This is the hinge pin between two plastic links of a robot's track. From the track's outer face inward it passes a fork ear 9.3 mm long, a tongue 17 mm wide in a 17.4 mm gap, and a second ear, 36 mm in all. The ears' bores measure 1.40 to 1.47 mm and have 0.4 mm chamfers at 45°; the tongue's bore is 1.6 mm and must turn freely. Nothing may project from either side of the track. It carries 13 N across the hinge, on dusty and sometimes damp floors. A child closes the track by pushing in the last one, and must be able to drive it out again. Annual quantity: 168,000.

The pin must be tight in the fork and loose in the tongue. A plain 1.4 mm wire gives the tongue 0.2 mm of play, and slides through the ears by hand. Only a short length under the head, up to 4 mm from its face, is knurled, to 1.54 ± 0.02 mm. Against the ears' 1.40 to 1.47 mm every pin then grips by 0.05 to 0.16 mm, and the force comes only at the end of the push.

A 2 mm countersunk head lies in the bore's chamfer, flush with the track, and stops the pin at its depth. The other end is tapered over 0.6 mm to find the tongue's bore. A pin exactly as long as the track is wide would leave nothing for tolerances: with a link 0.2 mm narrow and a pin 0.1 mm long, the point would project by 0.3 mm, and nothing may. So the pin is 0.4 mm shorter at the point, 35.6 mm long, and even then its point stays 0.1 mm inside.

Shear is no concern: 13 N over two sections of 1.54 mm² is 4 MPa. Stainless wire resists damp. At this number heading is the right process: it shears, points and heads the wire with hardly any waste. The knurl is then rolled on, which raises its crests out of the 1.4 mm wire.

The part in CadQuery (millimetres):

```python
"""Track pin. The knurl under its head grips the outer ear of the fork."""

import cadquery as cq

HOLE_CHAMFER = 0.3
TRACK_W = 36
PIN_D = 1.4
PIN_KNURL = (1.54, 4)  # diameter, and how far from the head's face it reaches
PIN_HEAD = 2  # countersunk
PIN_POINT = (0.25, 0.6)  # how much the point takes off the radius, and its length
PIN_SHORT = 0.4  # the point lies so far inside the track's face, lest a long pin project from a narrow link
FORK_BORE = 1.44
BORE_CHAMFER = 0.4  # leads the pin in, and seats its head


def pin_profile():
    """Radius and height above the track's inner face, from the point to the head, whose cone lies in the chamfer of the fork's bore."""
    r, knurl_r, head_r = PIN_D / 2, PIN_KNURL[0] / 2, PIN_HEAD / 2
    knurl_from, cone_from = TRACK_W - PIN_KNURL[1], TRACK_W - BORE_CHAMFER - FORK_BORE / 2
    return [(0, PIN_SHORT), (r - PIN_POINT[0], PIN_SHORT), (r, PIN_SHORT + PIN_POINT[1]), (r, knurl_from - HOLE_CHAMFER), (knurl_r, knurl_from),
            (knurl_r, cone_from + knurl_r), (head_r, cone_from + head_r), (head_r, TRACK_W), (0, TRACK_W)]


pin = cq.Workplane("XZ").polyline(pin_profile()).close().revolve(360, (0, 0), (0, 1))

result = pin
```
